A parked robot tool hangs in this holder, which also turns the tool's two latch levers as a robot slides the tool out along +X. From the parked tool's axis, its side grooves are 4.4 mm high with floors at Y ±29.6, closing at 45° from X -15.4 to Y ±15.5 at X -29.5, and ending in front at X 13.35 with corners of 3.15 mm radius; a module 25.5 mm wide reaches back to X -62 at that height, and others start at X 15.7. The levers pivot at (0, ±26) and have two teeth, 3.8 mm wide and 12.4 mm long, at 65° and -19° from +X when unlocked (mirrored at -Y), with a hollow of 3.4 mm radius between them, 6.75 mm from the pivot; two M6 bolts, 40 to 50 mm apart, sit at X -92.8, the load is 50 N plus 100 N of sliding, and 400 are needed a year.

A flat plate does the whole job, so I laser-cut it from 4 mm 304 sheet, which leaves 0.4 mm of play in the groove. The hooks are milled and the plate is polished, because the tool slides on it.

50 N at 92.8 mm is 4,640 N mm. Across the bolt slots 66 mm of width remains, 176 mm³ of section modulus, so the stress is 26 MPa.

The 35 mm cut-out clears the rear module by 4.75 mm a side and 5.8 mm behind. Its 45° shoulders meet the sloping groove floors, which stops and centres the tool.

Each tip carries a knob of 3 mm radius, 32.75 mm from the centre line. It passes 6.75 mm from the lever's pivot and so runs through the hollow with 0.4 mm to spare. A notch of 3 mm radius beside it takes the outer tooth while parked.

CAD program (build123d, mm):

```python
"""Holder. X = 0 is the plate's rear edge; the parked tool's axis is at X 112.8, Y 0."""

from math import cos, radians, sin, sqrt, tan
from build123d import *

CORNER_R = 2
BREAK = 0.4
HOLDER_L, HOLDER_W, HOLDER_T = 126, 89, 4
MOUNT_SLOT_X, MOUNT_SLOT_W, MOUNT_SPANS = 20, 6.5, (40, 50)
CUT_X, CUT_W, FORK_W = 45, 35, 66
SHOULDER_X, SHOULDER_R = 85.3, 10
TIP_X = 125
KNOB_R, KNOB_Y = 3, 32.75
KNOB_X = HOLDER_L - KNOB_R
NOTCH_ANGLE, NOTCH_FLANK = 145, 58


def polar(radius, angle, centre=(0, 0)):
    return (centre[0] + radius * cos(radians(angle)), centre[1] + radius * sin(radians(angle)))


def edges_at(builder, z):
    return builder.edges().filter_by(Plane.XY).filter_by_position(Axis.Z, z - 0.001, z + 0.001)


def holder_outline():
    knob = (KNOB_X, KNOB_Y)
    notch = polar(2 * KNOB_R, NOTCH_ANGLE, knob)
    flank = polar(KNOB_R, NOTCH_FLANK + 90, notch)
    mouth = (flank[0] - (flank[1] - FORK_W / 2) / tan(radians(NOTCH_FLANK)), FORK_W / 2)
    tip = (TIP_X, KNOB_Y + sqrt(KNOB_R**2 - (TIP_X - KNOB_X) ** 2))
    throat, shoulder, flare = (CUT_X, CUT_W / 2), (SHOULDER_X, CUT_W / 2), (SHOULDER_X + (FORK_W - CUT_W) / 2, FORK_W / 2)
    front, rear = (TIP_X, HOLDER_W / 2), (0, HOLDER_W / 2)
    with BuildSketch() as plate:
        with BuildLine():
            Polyline(tip, front, rear, (0, 0), (CUT_X, 0), throat, shoulder, flare, mouth, flank)
            ThreePointArc(flank, polar(KNOB_R, 90, notch), polar(KNOB_R, NOTCH_ANGLE, knob))
            ThreePointArc(polar(KNOB_R, NOTCH_ANGLE, knob), polar(KNOB_R, -90, knob), tip)
        make_face()
        for corner, radius in ((rear, CORNER_R), (front, KNOB_R), (tip, 2 * KNOB_R), (throat, KNOB_R), (shoulder, SHOULDER_R), (flare, KNOB_R), (mouth, KNOB_R)):
            fillet(plate.vertices().sort_by_distance((*corner, 0))[0], radius)
        with Locations((MOUNT_SLOT_X, sum(MOUNT_SPANS) / 4)):
            SlotCenterToCenter((MOUNT_SPANS[1] - MOUNT_SPANS[0]) / 2, MOUNT_SLOT_W, rotation=90, mode=Mode.SUBTRACT)
        mirror(about=Plane.XZ)
    return plate.sketch


with BuildPart() as holder:
    extrude(holder_outline(), amount=HOLDER_T, dir=(0, 0, 1))
    chamfer(edges_at(holder, 0) + edges_at(holder, HOLDER_T), BREAK)

result = holder.part
```
